- Turning link between base and shoulder of a 10 kg robot arm. Datum: its bottom face and turning axis; x forward, y left.
- Below: gearbox case with 188 mm pilot and ten M10 on a 206 mm circle, unevenly spread: at 48° from x towards y, then every 22.5° from 131° to 311°.
- Inside, in grease: a 184 mm centre gear, and an 84 mm pinion at y 130, 21 to 47 mm up. An 85 × 10 mm bearing, fitted first, sits 39 mm up. A 56 mm cable tube passes through, with a 68 mm seal.
- Pinion motor from above: face 55 mm up, pilot 110, four M8 on 145.
- Shoulder axis across, at x 150, 192 mm up. Gearbox at y −49: pilot 160, twelve M8 on 176. Motor at y 31: pilot 110, four M8 on 145. Peak torque 1,500 N m.
- A 20 mm stop pin points down at x 131. In a crash it takes 27 kN sideways, 14 mm below the face.
- The arm on the shoulder stops at the rear on a 22 mm post, held by an M8 in the deck at x −22, y −45, and at the front on this link itself.
- 1,500 a year.

The stop pin picks the metal. In a hole 30 mm deep, 27 kN acting 14 mm outside it presses the mouth with 27,000 / (20 × 30) × (1 + 6 × 29 / 30) ≈ 306 MPa. Ductile iron dents there; grey iron may crack.

Two gear rooms at right angles, inside one rigid body, call for a sand casting with a core for each. Milling it from solid would waste most of the block at 1,500 a year.

The deck's rim, over the base gearbox's flange, is about 60 mm high. The M10 heads are sunk into it, which leaves 44 mm under them. A tower rises from the deck to the shoulder and ends in a round drum of about 99 mm radius. That leaves some 6.5 mm of iron outside the gearbox's M8 threads.

Gearbox and motor seats are bored after casting, with lead-in chamfers. The centre bearing's seat is a sliding fit, so that the turret can be lowered over it without pressing through the balls.

The part in build123d (millimetres):

```python
"""Turret. z is counted from the floor: the bottom face lies at z = 258."""

import math
from collections import namedtuple
from functools import cache
from build123d import *

X, Y, Z = Vector(1, 0, 0), Vector(0, 1, 0), Vector(0, 0, 1)
Bore = namedtuple("Bore", "at way d depth kind sink sink_d fine", defaults=("drill", 0, 0, 0))
Pocket = namedtuple("Pocket", "axis top floor corners frame", defaults=(Location(),))
Round = namedtuple("Round", "start outside inside reliefs cone", defaults=((), (), 0))
Gear = namedtuple("Gear", "module teeth start end shift", defaults=(0,))
Key = namedtuple("Key", "width height length sunk")
Ring = namedtuple("Ring", "bore d width")
Motor = namedtuple("Motor", "frame flange pilot pilot_h circle screw length shaft shaft_l key coder coder_h")
Reducer = namedtuple("Reducer", "d flange pilot pilot_l carrier out circle screw sink sleeve nose bolt bolt_l")
PITCH = {2: 0.4, 3: 0.5, 4: 0.7, 5: 0.8, 6: 1, 8: 1.25, 10: 1.5, 12: 1.75, 16: 2, 20: 1.5}
CLEARANCE = {2: 2.4, 3: 3.4, 4: 4.5, 5: 5.5, 6: 6.6, 8: 9, 10: 11, 16: 17.5}
COUNTERBORE = {2: 4.3, 3: 6, 4: 8, 5: 10, 6: 11, 8: 14.5, 10: 17.5, 16: 31}


def sin(angle):
    return math.sin(math.radians(angle))


def cos(angle):
    return math.cos(math.radians(angle))


def tan(angle):
    return math.tan(math.radians(angle))


def spot(axis, level, u, v):
    """The point (u, v) of the plane across an axis, the other two coordinates in their natural order."""
    return Vector({"x": (level, u, v), "y": (u, level, v), "z": (u, v, level)}[axis])


def on(axis, level, points):
    return [spot(axis, level, *p) for p in points]


def polar(radius, angles, centre=(0, 0)):
    return [(centre[0] + radius * cos(a), centre[1] + radius * sin(a)) for a in angles]


def spaced(count, first=0):
    return [first + k * 360 / count for k in range(count)]


def grid(us, vs):
    return [(u, v) for u in us for v in vs]


def oblong(u0, u1, v0, v1, r=0):
    return [(u0, v0, r), (u1, v0, r), (u1, v1, r), (u0, v1, r)]


def square(side, r=0, centre=(0, 0)):
    return oblong(centre[0] - side / 2, centre[0] + side / 2, centre[1] - side / 2, centre[1] + side / 2, r)


def both_sides(half):
    """An outline from its half at positive u."""
    return [*half, *[(-p[0], *p[1:]) for p in reversed(half)]]


def neighbours(corners):
    points = [Vector(*c[:2]) for c in corners]
    for k, (here, corner) in enumerate(zip(points, corners)):
        yield here, (points[k - 1] - here).normalized(), (points[(k + 1) % len(points)] - here).normalized(), (*corner, 0)[2]


def inset(corners, by):
    """The same outline, further in."""
    hand = math.copysign(1, sum(a[0] * b[1] - a[1] * b[0] for a, b in zip(corners, corners[1:] + corners[:1])))
    moved = []
    for here, back, ahead, r in neighbours(corners):
        bend = ahead.cross(back).Z * hand
        p = here + (back + ahead) * (by / bend)
        moved.append((p.X, p.Y, max(r - math.copysign(1, bend) * by, 0.4) if r else 0))
    return moved


def tapped(at, way, size, depth, fine=0):
    return Bore(at, way, size, depth, "tap", fine=fine)


def tap_pitch(bore):
    return bore.fine or PITCH[bore.d]


def clear(at, way, size, depth, sink=0):
    return Bore(at, way, CLEARANCE[size], depth, "drill", sink, COUNTERBORE[size] if sink else 0)


def seat(at, way, d, depth):
    """A bored fit with a lead-in chamfer."""
    return Bore([Vector(at)], way, d, depth, "seat")


def recess(at, way, d, depth):
    return Bore([Vector(at)], way, d, depth, "flat")


def face_groove(at, way, ring):
    """For an O-ring of that bore."""
    return Bore([Vector(at)], way, ring + THIN_CORD, THIN_GROOVE[0], "groove")


def grease_way(name, at, way, depth, sink=5, sink_d=12):
    """An M6 port in a spot face, and the passage from it into the gear case."""
    return {name: Bore([Vector(at)], way, 6, sink + 10, "tap", sink, sink_d), f"{name} passage": Bore([Vector(at) - way * sink], way, 4.5, depth - sink)}


def centres(a, b):
    return a.module * (a.teeth + b.teeth) / 2


def motor_screws(motor, centre=(0, 0)):
    return polar(motor.circle / 2, spaced(4, 45), centre)


SHOULDER = (150, 450)  # J2: forward of J1, above the floor
DRAFT, STOCK, LEAD_IN, REAMER_LEAD = 1.5, 3, 0.5, 0.7
DRIVEN = 0.04  # the interference of a stop pin, which its fit alone holds
THIN_CORD, THIN_GROOVE = 1.8, (1.4, 2.5)  # ISO 3601; depth and width for a squeeze of 22 per cent
LARGE_RING = 116
KEY_8 = Key(8, 7, 18, 4)
LARGE = Motor(130, 14, 110, 5, 145, 8, 182, 24, 35, KEY_8, 58, 28)
J2_REDUCER = Reducer(194, 23, 160, 28, 132, 29, 176, 8, 9, 35, 15, 6, 60)
B6813 = Ring(65, 85, 10)
SEAL_35 = Ring(35, 52, 7)
SEAL_56 = Ring(56, 68, 6)
CLAMP_PITCH = 33
J1_PILOT = 188
J1_BORE = 60
TURRET_UNDER = 258
J1_CARRIER_TOP = 276
J1_CASE_SCREWS = polar(103, [48, *[131 + 22.5 * k for k in range(9)]])
J1_WHEEL_TEETH, J1_PINION_TEETH = Gear(2, 90, 280, 294), Gear(2, 40, 279, 295)
J1_MOTOR, J1_MOTOR_FACE = (0, centres(J1_WHEEL_TEETH, J1_PINION_TEETH)), 313
J1_STOP_R = 131
J1_PIN_D = 20
J1_PIN_SUNK = 30
BRACKET_T = 3
TURRET_PARTING, TURRET_R, TURRET_DECK = -37, 115, 320
TURRET_SLAB = [(-120, 317.5), (TURRET_PARTING, 319.5), (200, 315), (200, 256.6), (TURRET_PARTING, 252.3), (-120, 254)]  # y, z; drafted both ways
TURRET_CHEEKS = both_sides([(100, -55), (117, TURRET_PARTING), (115.5, 8)])
TURRET_GEARCASE = both_sides([(72, 60), (68, 198, 14)])
TURRET_TOWER = [(68, 537, 30), (234, 537, 30), (234, 368, 40), (150, 253, 8), (30, 253, 8), (30, 305, 8), (68, 345, 25)]
TOWER_SIDES, TOWER_BROW = (-46, 58), [(4, 541), (4, 537), (27, 535, 22), (57, 503, 22), (62, 478), (62, 541)]
J2_FACE, J2_MOTOR_FACE, J2_WALL = -49, 31, 15
TURRET_DRUM = [(0, J2_FACE - STOCK), (98.5, J2_FACE - STOCK), (99, TURRET_PARTING), (98.8, -32, 6), (76, 18), (0, 18)]  # radius, y
EYE_PAD, EYE_PAD_TOP, EYE_AT = oblong(152, 208, 515, 550, 4), 547, (192, -12)
TURRET_HOLLOW = [(84, 358, 6), (206, 358, 6), (159, 293, 6), (122, 293, 6), (122, 330, 6), (84, 330, 6)]
ZERO_LUG = oblong(20, 48, 262, 296, 4)
TOWER_EDGE, DRUM_PAD = 5, oblong(226, 251, 430, 470, 3)
J1_ROOF = 297
J2_POST, J2_POST_AT = Round(317, [(22, 395)]), (-22, -45)  # the arm's stop block meets it at -93 degrees, and the tower at 168
TURRET_CLAMP_ANGLE, TURRET_CLAMP_R, TURRET_PAD, TURRET_SHELF = 205, 102, 315, 352
TURRET_BRACKET_HOLES = {
    "foot screws": clear(on("z", TURRET_PAD + BRACKET_T, grid([63], (-12, 12))), Z, 5, BRACKET_T),
    "clamp screws": clear(on("z", TURRET_SHELF, grid([TURRET_CLAMP_R], (-CLAMP_PITCH / 2, CLAMP_PITCH / 2))), Z, 5, BRACKET_T),
}
TURRET_POCKETS = {
    "J2 motor seat": Pocket("y", J2_MOTOR_FACE + STOCK + 1, J2_MOTOR_FACE, square(134, 10, SHOULDER)),
    "J1 motor seat": Pocket("z", TURRET_DECK, J1_MOTOR_FACE, [(-76, 63, 9), (52, 63, 9), (76, 87, 9), (76, 210, 9), (-76, 210, 9)]),
    "eye pad": Pocket("z", EYE_PAD_TOP + 4, EYE_PAD_TOP, oblong(146, 220, -60, 16, 10)),
}
TURRET_HOLES = {
    "J1 case seat": seat((0, 0, TURRET_UNDER), -Z, J1_PILOT, J1_ROOF - 2 - TURRET_UNDER),
    "centre bearing face": recess((0, 0, J1_ROOF - 2), -Z, 100, 2),
    "centre bearing seat": seat((0, 0, J1_ROOF), -Z, B6813.d, B6813.width),  # H7: it slides over the outer ring, whose load keeps its direction
    "inner ring relief": recess((0, 0, J1_ROOF + B6813.width), -Z, 78, 1.5),
    "J1 stop pin": seat((J1_STOP_R, 0, TURRET_UNDER), -Z, J1_PIN_D - DRIVEN, J1_PIN_SUNK),
    "J1 stop pin vent": Bore([Vector(J1_STOP_R + 3, 0, TURRET_UNDER + J1_PIN_SUNK)], -Z, 5, 9),
    "tube seal seat": seat((0, 0, TURRET_DECK + 1), Z, SEAL_56.d, 10),
    "tube way": recess((0, 0, TURRET_DECK - 9), Z, J1_BORE, 4),
    "bracket pad": recess((*polar(68, [TURRET_CLAMP_ANGLE])[0], TURRET_DECK), Z, 60, TURRET_DECK - TURRET_PAD),
    "bracket screws": tapped([(p - Z * BRACKET_T).rotate(Axis.Z, TURRET_CLAMP_ANGLE) for p in TURRET_BRACKET_HOLES["foot screws"].at], Z, 5, 10),
    "J1 case screws": clear(on("z", TURRET_DECK, J1_CASE_SCREWS), Z, 10, TURRET_DECK - TURRET_UNDER, 18),
    "J1 motor pilot": seat((*J1_MOTOR, J1_MOTOR_FACE), Z, LARGE.pilot, 6),
    "J1 pinion room": recess((*J1_MOTOR, J1_MOTOR_FACE - 6), Z, 90, 33),
    "J1 motor screws": tapped(on("z", J1_MOTOR_FACE, motor_screws(LARGE, J1_MOTOR)), Z, 8, 13),
    "J1 motor O-ring": face_groove((*J1_MOTOR, J1_MOTOR_FACE), Z, LARGE_RING),
    **grease_way("J1 inlet", (-62, 38, TURRET_DECK), Z, 26, 4, 16),
    **grease_way("J1 outlet", (20, -72, TURRET_DECK), Z, 26),
    **grease_way("J2 outlet", (164, -12, EYE_PAD_TOP), Z, 32),
    "post seat": Bore(on("z", TURRET_DECK, [J2_POST_AT]), Z, 8, 15, "tap", TURRET_DECK - J2_POST.start, 24),
    "eye": tapped(on("z", EYE_PAD_TOP, [EYE_AT]), Z, 10, 20),
    "zero lug": tapped(on("y", -TURRET_R - 6, [(34, 279)]), -Y, 6, 9),
    "J2 case face": recess(spot("y", J2_FACE - 5, *SHOULDER), -Y, 210, 5),
    "J2 case seat": seat(spot("y", J2_FACE, *SHOULDER), -Y, J2_REDUCER.pilot, J2_REDUCER.pilot_l + 2),
    "J2 case screws": tapped(on("y", J2_FACE, polar(J2_REDUCER.circle / 2, spaced(12, 15), SHOULDER)), -Y, 8, 13),
    "J2 motor pilot": seat(spot("y", J2_MOTOR_FACE, *SHOULDER), Y, LARGE.pilot, 6),
    "J2 seal seat": seat(spot("y", J2_MOTOR_FACE - 6, *SHOULDER), Y, SEAL_35.d, 8.5),
    "J2 input way": recess(spot("y", J2_MOTOR_FACE - 14.5, *SHOULDER), Y, 42, 5),
    "J2 motor screws": tapped(on("y", J2_MOTOR_FACE, motor_screws(LARGE, SHOULDER)), Y, 8, 13),
}


def facing(at, way, turn=0):
    """A place whose z points along way, turned about it."""
    return Plane(at, x_dir=Y if abs(way.X) > 0.9 else X - way * way.X, z_dir=way).location * Rot(0, 0, turn)


def outline(axis, level, corners):
    """A sketch of lines with rounded corners, across an axis."""
    runs = []
    for here, back, ahead, r in neighbours(corners):
        half = math.acos(max(-1, min(1, back.dot(ahead)))) / 2
        run = [here + back * (r / math.tan(half)), here + (back + ahead).normalized() * (r / math.sin(half) - r), here + ahead * (r / math.tan(half))] if r else [here]
        runs.append([spot(axis, level, p.X, p.Y) for p in run])
    edges = []
    for run, following in zip(runs, runs[1:] + runs[:1]):
        if len(run) == 3:
            edges.append(Edge.make_three_point_arc(*run))
        edges.append(Edge.make_line(run[-1], following[0]))
    return Face(Wire(edges))


def prism(axis, start, end, corners, mode=Mode.ADD):
    return extrude(outline(axis, start, corners), end - start, dir=spot(axis, 1, 0, 0), mode=mode)


def drafted(axis, corners, widest, *ends, draft=DRAFT, edge=0, mode=Mode.ADD):
    """A prism that narrows from its widest level to one or two ends, whose edges may be rounded."""
    levels = sorted({widest, *ends})
    solid = Solid.make_loft([outline(axis, v, inset(corners, abs(v - widest) * tan(draft))).outer_wire() for v in levels], ruled=True)
    if edge:
        along = spot(axis, 1, 0, 0)
        solid = solid.fillet(edge, [e for e in solid.edges() if any(abs(e.center().dot(along) - v) < 1e-4 for v in ends)])
    return add(solid, mode=mode)


def spun(axis, centre, corners, mode=Mode.ADD):
    """Revolves (radius, level) corners about an axis through centre."""
    at = spot(axis, 0, *centre)
    section = outline("y", 0, corners) if axis == "z" else outline("z", 0, corners if axis == "y" else [(c[1], c[0], *c[2:]) for c in corners])
    return revolve(section.moved(Location(at)), Axis(at, spot(axis, 1, 0, 0)), mode=mode)


def disc(d, start, end, bore=0, axis="z", centre=(0, 0), mode=Mode.ADD):
    return spun(axis, centre, oblong(bore / 2, d / 2, start, end), mode)


def pilot_drill(bore):
    """Diameter and full depth of the drill that goes before a tap or reamer."""
    if bore.kind == "tap":
        return round(bore.d - tap_pitch(bore) + 0.001, 1), bore.depth + 2 * tap_pitch(bore)
    return round(bore.d - (0.5 if bore.d > 13 else 0.2), 1), bore.depth + REAMER_LEAD


def bores(*groups):
    holes = []
    for bore in groups:
        r = bore.d / 2
        mouth = [(bore.sink_d / 2, 0), (bore.sink_d / 2, -bore.sink), (r, -bore.sink)] if bore.sink else [(r + LEAD_IN, 0), (r, -LEAD_IN)] if bore.kind == "seat" else [(r, 0)]
        end = [(0, -bore.depth - (r / tan(59) if bore.kind == "pointed" else 0))]
        if bore.kind in ("tap", "ream"):
            d, depth = pilot_drill(bore)
            end = [(d / 2, -bore.depth), (d / 2, -depth), (0, -depth - d / 2 / tan(59))]
        section = oblong(r - THIN_GROOVE[1] / 2, r + THIN_GROOVE[1] / 2, -bore.depth, 0) if bore.kind == "groove" else [(0, 0), *mouth, (r, -bore.depth), *end]
        tool = Solid.revolve(outline("y", 0, section), 360, Axis.Z)
        holes += [tool.moved(facing(p, bore.way)) for p in bore.at]
    add(holes, mode=Mode.SUBTRACT)


def pockets(*cuts):
    add([Solid.extrude(outline(c.axis, c.floor, c.corners), spot(c.axis, c.top - c.floor, 0, 0)).moved(c.frame) for c in cuts], mode=Mode.SUBTRACT)


def face_off(axis, level, side):
    """Takes away what stands beyond a machined face."""
    prism(axis, level, level + side * 30, square(1600), Mode.SUBTRACT)


@cache
def turret_casting():
    with BuildPart() as casting:
        disc(2 * TURRET_R, TURRET_UNDER - 10, TURRET_DECK + 5)
        prism("z", TURRET_UNDER - 10, TURRET_DECK + 5, TURRET_CHEEKS)
        prism("z", TURRET_UNDER - 10, TURRET_DECK + 5, TURRET_GEARCASE)
        prism("x", -2 * TURRET_R, 2 * TURRET_R, TURRET_SLAB, Mode.INTERSECT)
        drafted("y", TURRET_TOWER, TURRET_PARTING, *TOWER_SIDES, edge=TOWER_EDGE)
        prism("x", 0, 2 * SHOULDER[0], TOWER_BROW, Mode.SUBTRACT)
        spun("y", SHOULDER, TURRET_DRUM)
        drafted("y", ZERO_LUG, -98, -TURRET_R - 6, draft=4, edge=1.5)
        drafted("y", EYE_PAD, TURRET_PARTING, -44, 6, edge=2)
        drafted("y", DRUM_PAD, TURRET_PARTING, -47, -24, edge=1.5)
        drafted("y", square(142, 14, SHOULDER), TOWER_SIDES[1] + 1, J2_MOTOR_FACE + STOCK, draft=3, mode=Mode.SUBTRACT)
        drafted("y", TURRET_HOLLOW, TOWER_SIDES[1] + 1, TURRET_PARTING + 4, draft=2, mode=Mode.SUBTRACT)
    return casting.part


@cache
def turret_cores():
    with BuildPart() as waist:
        disc(J1_PILOT - 2 * STOCK, TURRET_UNDER - 12, J1_ROOF - 5)
        disc(54, J1_ROOF - 5, J1_ROOF + 6)
        disc(84, J1_CARRIER_TOP + 1, J1_MOTOR_FACE - 5, centre=J1_MOTOR)
    with BuildPart() as shoulder:
        r, step = J2_REDUCER.pilot / 2 - STOCK, J2_FACE + J2_REDUCER.pilot_l
        spun("y", SHOULDER, [(0, J2_FACE - 8), (r, J2_FACE - 8), (r, step), (72, step), (66, J2_WALL - 2, 6), (0, J2_WALL - 2)])
    return waist.part, shoulder.part


with BuildPart() as turret:
    add(turret_casting())
    add(list(turret_cores()), mode=Mode.SUBTRACT)
    face_off("z", TURRET_UNDER, -1)
    pockets(*TURRET_POCKETS.values())
    bores(*TURRET_HOLES.values())

result = turret.part
```
